The plastic lid of a vacuum case is braced inside by four upright aluminium hoops. Two of these pieces tie the hoops into one frame and hold it to the lid, so that it lifts off with the lid.

Datum: the middle of the lid's flat inner roof, x along the case.
- Hoops: 3 mm thick, at x = ±50 and ±150 mm. Each has two notches in its top edge, one for each piece, 16.2 mm wide and 3 mm deep, with their middles at y = ±24 mm; nothing may stand above that edge.
- Lid: 3 mm thick, flat inside to x = ±230 mm.
- Two M4 × 8 screws come down through the lid at x = ±170 mm, beneath its handles.
- Load: the hoops' own weight and handling. The case's 12 kPa vacuum goes through the hoops.
- Fine concrete dust. Make 300 a year.

This is a light tie, so a flat strip is enough. I cut it from 3 mm 5052 sheet, which fills the notches flush with the hoops' top edges and welds to them.

At 16 mm wide it drops into the 16.2 mm notches with 0.1 mm a side, so the hoops line up with each other while they are welded; their spacing is measured. The strip is 360 mm long, which leaves 10 mm beyond each screw and stays well inside the flat part of the roof.

The screws enter by 5 mm, so I tap the strip itself and need no nuts inside the case. Three millimetres give about four turns of M4 thread, enough for a frame that only hangs there. The corners are rounded to 3 mm.

CAD program (CadQuery, mm):

```python
"""Lid stringer. Welded into the hoops' notches and screwed to the lid.
Drawn about its own middle, with its top at z = 0 against the roof; the two pieces sit at y = 24 and -24 from the middle of the roof"""

import cadquery as cq

PLATE = 3
SIDES = (1, -1)
CATCH_X = 170
STRINGER_W = 16

result = (
    cq.Workplane("XY")
    .rect(2 * (CATCH_X + 10), STRINGER_W)
    .extrude(-PLATE)
    .edges("|Z")
    .fillet(3)
    # Tapped holes
    .faces(">Z")
    .workplane(origin=(0, 0, 0))
    .pushPoints([(s * CATCH_X, 0) for s in SIDES])
    .hole(4)
)
```
